Behind the rear door of a mobile robot, a fixed panel must carry the controls that staff use on a dead machine. Seen from the rear, x runs right from the robot's middle and z up from the floor.

- Carry a fuse holder at (−123, 126) and a rescue socket at (−153, 126), both for 22 mm holes.
- Carry two 16 mm push buttons at (−154.5, 90) and (−154.5, 62).
- Carry a fuse block with an 18 × 24 mm body at (−124.5, 96), held by M3 screws 12.5 mm to each side.
- Stand on the steel base plate, top at z = 35.
- Leave the battery's way free: x above −104.
- Leave the battery's keeper free to come out rearward: x −135 to −73, z 43 to 77.
- Fit the door opening: x above −173, z below 143.5.
- Take a 100 N push on the rescue socket.
- 400 a year, indoors.

The keeper occupies the lower right of the space, so the panel becomes a leg with an arm. The leg runs from x = −171 to −138, 3 mm beside the keeper. The arm starts at z = 79, 2 mm above it, and ends at x = −107, 3 mm short of the battery.

It is flat, so I laser-cut it from S235 and weld its foot to the base plate. The weak section is across the lower button's hole, where 16.7 mm of the 33 mm leg remains. A 100 N push on the socket acts 64 mm higher: 6.4 N m on 4 mm plate, less its edge chamfers, gives 146 MPa, below the 235 MPa yield.

The round holes are 22.3 and 16.3 mm. The fuse block's window has 0.3 mm of room on each side, and its two M3 threads are cut in the plate, so no nuts are needed behind it. The free corners are rounded to 4 mm, since hands reach in here. That alone doesn't make the panel safe to touch: it would leave the edges of the outline as sharp as the laser cuts them. So they have a 0.4 mm chamfer on both faces, except at the welded foot.

The model, in build123d:

```python
"""Service panel. Drawn in x and z; its arm reaches over the battery keeper."""

from build123d import *

CLEARANCE = 25
FIT = 0.3
EDGE_BREAK = 0.4  # chamfer on the cut edges that a hand meets
STOP_HOLE = 22.3
BUTTON_HOLE = 16.3
SERVICE_T = 4
SERVICE_XS = (-171, -138, -107)
SERVICE_ZS = (79, 143)
FUSE_AT = (-123, 126)
RESCUE_AT = (-153, 126)
SERVICE_BUTTONS = [(-154.5, 90), (-154.5, 62)]
FUSE_BLOCK = (18, 24, 18)
FUSE_BLOCK_AT = (-124.5, 96)
FUSE_BLOCK_HOLES = [(-12.5, 0), (12.5, 0)]
BASE_T = 10
BASE_Z = CLEARANCE + BASE_T


def shifted(centre, points):
    return [(centre[0] + x, centre[1] + y) for x, y in points]


(x0, x1, x2), (z1, z2) = SERVICE_XS, SERVICE_ZS
with BuildPart() as panel:
    with BuildSketch() as outline:
        Polygon((x0, BASE_Z), (x1, BASE_Z), (x1, z1), (x2, z1), (x2, z2), (x0, z2), align=None)
        fillet(outline.vertices().filter_by(lambda v: v.Y > BASE_Z + 1), 4)
        with Locations(FUSE_BLOCK_AT):
            RectangleRounded(FUSE_BLOCK[0] + 2 * FIT, FUSE_BLOCK[1] + 2 * FIT, 2, mode=Mode.SUBTRACT)
        for d, spots in ((STOP_HOLE, [FUSE_AT, RESCUE_AT]), (BUTTON_HOLE, SERVICE_BUTTONS), (3, shifted(FUSE_BLOCK_AT, FUSE_BLOCK_HOLES))):
            with Locations(*spots):
                Circle(d / 2, mode=Mode.SUBTRACT)
    extrude(amount=-SERVICE_T)
    back, *_, front = panel.faces().sort_by(Axis.Z)
    rims = [*back.outer_wire().edges(), *front.outer_wire().edges()]
    chamfer([edge for edge in rims if edge.center().Y > BASE_Z + 1], EDGE_BREAK)  # all but the welded foot

result = panel.part
```
